A pilot's foot presses a bar on an upright lever that rocks fore and aft and sticks up through the cockpit floor. This lever is the part. The datum is its pivot.

- Pivot: a 12 mm shoulder screw in two flanged bushes, 14 mm outside, whose sleeves are 8 mm long. One goes in from each side.
- Push rod: its ball joint is held against the side, 91 mm up, by an M8 screw that reaches 16 mm in.
- Foot bar: an M12 stud, 17 mm long. It sits 343 mm up for most pilots, and must also fit about 40 and 80 mm lower.
- Load: 580 N fore or aft on the bar, 72 mm to the side of the lever's middle.
- End stops meet its front or rear edge 162 mm up.
- The floor slot is 26 mm wide.
- 60 a year.

What screws into the lever sets its thickness, more than strength does. Two 8 mm bushes back to back and a 17 mm stud both fit in 18 mm, and the floor slot then leaves 4 mm on each side. So it is an 18 × 50 mm flat of 6061 with round ends, milled from bar and powder-coated.

Three M12 threads at 343, 303 and 263 mm give the heights for the foot bar. The pivot has a 14 mm bore, and the push rod an M8 thread 91 mm up.

At the stops, 580 N × (343 − 162) mm = 105 N m bends a section of 7,500 mm³: 14 MPa. The bar's offset adds 580 × 72 = 42 N m of twist, about 10 MPa. Both are low. Stiffness is a sum of its own: with the lever at a stop, its bending lets the bar go 0.2 mm, and its twist of 0.4° down to the pivot moves the bar's middle another 0.5 mm. So the lever feels stiff underfoot.

The model, in FreeCAD:

```python
"""Pedal post."""

import FreeCAD as App
import Part
from FreeCAD import Vector

CLEVIS_H = 75
SKIN_T = 5
FLOOR = CLEVIS_H + SKIN_T
PAD_T = 20
PAD_TOP = FLOOR + PAD_T
LOADER_H = 75
OUTPUT_H = 6
CRANK_T = 10
BALL_W = 24
BALL_OFF = BALL_W / 2
CRANK_Z = PAD_TOP + LOADER_H + OUTPUT_H
LINK_Z = CRANK_Z + CRANK_T + BALL_OFF
PEDAL_Z = 112
POST_W = 50
POST_T = 18
POST_L = 343
POST_HOLES = [POST_L - 40 * k for k in range(3)]  # three heights for the foot bar
PIVOT_BUSH = 14


def holes(*rows):
    """Cylinders for round holes through the post: (diameter, places), ..."""
    return [
        Part.makeCylinder(d / 2, POST_T + 2, Vector(x, -POST_T / 2 - 1, z), Vector(0, 1, 0))
        for d, spots in rows
        for x, z in spots
    ]


r = POST_W / 2
y = -POST_T / 2
outline = Part.Wire([
    Part.LineSegment(Vector(r, y, 0), Vector(r, y, POST_L)).toShape(),
    Part.Arc(Vector(r, y, POST_L), Vector(0, y, POST_L + r), Vector(-r, y, POST_L)).toShape(),
    Part.LineSegment(Vector(-r, y, POST_L), Vector(-r, y, 0)).toShape(),
    Part.Arc(Vector(-r, y, 0), Vector(0, y, -r), Vector(r, y, 0)).toShape(),
])
post = Part.Face(outline).extrude(Vector(0, POST_T, 0))
post = post.cut(holes((PIVOT_BUSH, [(0, 0)]), (8, [(0, LINK_Z - PEDAL_Z)]), (12, [(0, z) for z in POST_HOLES])))

result = post
Part.show(result)
```
